An industrial robot needs its type, serial number and ratings on its base, where a fitter can read them from the front.

- Sits on the front of a painted cast drum, centred 118 mm above the floor.
- The drum's radius there is 166.8 mm, and it narrows upward by 1.5° a side.
- Free height on the drum: from 30 to 180 mm above the floor.
- The print needs a field of at least 95 × 35 mm.
- The drum's wall must not be drilled, because its inside is kept dry.
- Indoors, with coolant mist and wiping.
- 400 a year.

The wall may not be drilled, so the plate is glued and has no holes. It is laser-cut from 0.8 mm aluminium 5052, which does not rust in coolant mist and rolls easily to the drum's curve.

The size is 100 mm along the arc by 40 high, which holds the print field with a small margin. The inside radius is 166.9 mm, 0.1 more than the drum, which leaves room for the adhesive.

The drum is a cone, but the plate is rolled as a plain cylinder and leaned back 1.5° when it is stuck on. At its corners the two surfaces then differ by only 20 × tan 1.5° × (1 − cos 17°) = 0.02 mm. The adhesive takes that up, so no conical rolling is needed.

The part in CadQuery (millimetres):

```python
"""Rating plate. It is bent about the Z axis and its middle faces +X; z = 0 is its mid-height, 118 mm above the floor."""

import math
import cadquery as cq

DRAFT = 1.5
STOCK = 3

DRUM_R = 170
PLATE_W, PLATE_H, PLATE_T, PLATE_Z = 100, 40, 0.8, 118  # rating plate


def drum_radius(z):
    return DRUM_R - (z + STOCK) * math.tan(math.radians(DRAFT))


PLATE_R = drum_radius(PLATE_Z) + 0.1

half = math.degrees(PLATE_W / 2 / (PLATE_R + PLATE_T / 2))
plate = (
    cq.Workplane("XZ")
    .moveTo(PLATE_R + PLATE_T / 2, 0)
    .rect(PLATE_T, PLATE_H)
    .revolve(2 * half, (0, 0, 0), (0, 1, 0))
    .rotate((0, 0, 0), (0, 0, 1), -half)
)

result = plate
```
